- Couples a gear motor to the soft PTFE plug of a rotary valve. 1,600 a year.
- Datum: motor axis, and the wall face from which the shaft emerges.
- Shaft: 4 mm, 3 mm across its flats. It must take no thrust.
- Toward the wall: a PTFE washer, 9 mm outside and 0.8 mm thick, carries the thrust.
- Toward the plug: a wave spring, 14 mm outside and 9 mm inside, presses with 80 N.
- Plug: a recess of 14.25 mm, and a slot 7.2 mm wide across its back. It turns in a bore of 21 mm.
- The valve works at -120°, 0° and 120°. A fixed 2 mm pin, at 9 mm radius and 180°, stands 2.1 mm out of the wall. It must give the motor a hard reference at either end, outside the working range.
- Motor torque: up to 0.4 N·m. Water may weep in from a worn plug.

PTFE creeps, so a shaft's small flats would soon work loose in the plug. A steel key takes them instead and passes the torque on through a tail 7 mm wide in the plug's slot. Stainless 304 stands the water that may weep in.

The body is a disc of 14 mm, the spring's own diameter, 4 mm thick. The spring's 80 N go through it into the washer. The broached hole, 3.1 x 4.2 mm, slides on the shaft, so the motor's bearings carry none of this thrust.

The tail also finds the reference. It reaches 9.5 mm from the axis and overlaps the pin by 2.1 - 0.8 = 1.3 mm. It touches after 180° - asin(4.5 / 9) = 150° either way, 30° beyond the last working position. The tail's side meets it 9 x cos 30° = 7.8 mm out, so at full torque the pin takes 400 / 7.8 = 51 N.

Rounded corners keep the tail about 0.75 mm from the valve's bore. The outline is milled, and no cutter can leave the two inside corners between tail and disc sharp. A radius of 0.75 mm, from a 1.5 mm cutter, would clear the plug's corners, where its slot meets its recess, by only 0.02 mm; the tail has (7.2 - 7) / 2 = 0.1 mm of play to take up before it drives, so the radius would press on the soft corner first. Each inside corner has a relief instead: a 1.5 mm hole through the key, centred on the corner. With these drilled first, a cutter of up to 2.5 mm can mill the outline. The tail keeps 7 - 1.5 = 5.5 mm of width there, and the holes end 1 mm short of where the pin touches.

CAD program (build123d, mm):

```python
"""Valve key. It sits on the motor's flats and bears the spring; its tail turns the plug, and meets a pin at each end of the swing.
z = 0 is its face on the washer, 0.8 from the wall; z runs toward the plug."""

from build123d import *

X, Y, Z = Vector(1, 0, 0), Vector(0, 1, 0), Vector(0, 0, 1)
CUT = Mode.SUBTRACT
KEY_D = 14
KEY_W = 7
KEY_T = 4
KEY_PIN_R = 9
KEY_RELIEF = 1.5  # hole in each inside corner between tail and disc, drilled before the outline is milled
KEY_HOLE = (3.1, 4.2, 0.5)  # on the flats of the motor's shaft: width, length, corner
GEARED = {16: (36, 4, 14, 3, 5.5, 2), 28: (50, 6, 22, 5, 10, 3)}  # length, shaft, its length, across flats, screw radius, thread


def across(axis, at):
    """The sketch plane square to an axis: (y, z), (x, z) or (x, y)."""
    return Plane.YZ.offset(at) if axis == X else Plane.XZ.offset(-at) if axis == Y else Plane.XY.offset(at)


def prism(axis, span, corners, mode=Mode.ADD):
    """An outline extruded along an axis; a third number rounds that corner."""
    with BuildSketch(across(axis, span[0])) as outline:
        Polygon(*[c[:2] for c in corners], align=None)
        for u, v, radius in (c for c in corners if len(c) == 3):
            fillet(outline.vertices().sort_by_distance((u, v, 0))[0], radius)
    extrude(outline.sketch, span[1] - span[0], dir=axis, mode=mode)


def rounded(centre, length, width, radius):
    return [(centre[0] + a * length / 2, centre[1] + b * width / 2, radius) for a, b in ((-1, -1), (1, -1), (1, 1), (-1, 1))]


def rounds(points, way, d, length, mode=CUT):
    """Cylinders that start on a face whose normal is way, and run into it."""
    with Locations(*[Plane(p, z_dir=way) for p in points]):
        Cylinder(d / 2, length, align=(Align.CENTER, Align.CENTER, Align.MAX), mode=mode)


def drill(points, way, d, depth, sink=0, flat=False):
    """A plain hole; flat asks the shop for a flat floor."""
    rounds(points, way, d, depth)
    if sink:
        with Locations(*[Plane(p, z_dir=way) for p in points]):
            Cone(d / 2, sink / 2, (sink - d) / 2, align=(Align.CENTER, Align.CENTER, Align.MAX), mode=CUT)


broached = True

half = KEY_W / 2
with BuildPart() as key:
    rounds([Z * KEY_T], Z, KEY_D, KEY_T, Mode.ADD)
    prism(Z, (0, KEY_T), [(-half, 0), (half, 0), (half, KEY_PIN_R + 0.5, 1.5), (-half, KEY_PIN_R + 0.5, 1.5)])
    drill([Z * KEY_T], Z, GEARED[16][3], KEY_T)
    corner = ((KEY_D / 2)**2 - half**2) ** 0.5  # where the tail's sides meet the disc
    drill([Vector(x, corner, KEY_T) for x in (-half, half)], Z, KEY_RELIEF, KEY_T)  # keeps the plug's soft corners free
    if broached:
        prism(Z, (0, KEY_T), rounded((0, 0), *KEY_HOLE), CUT)

result = key.part
```
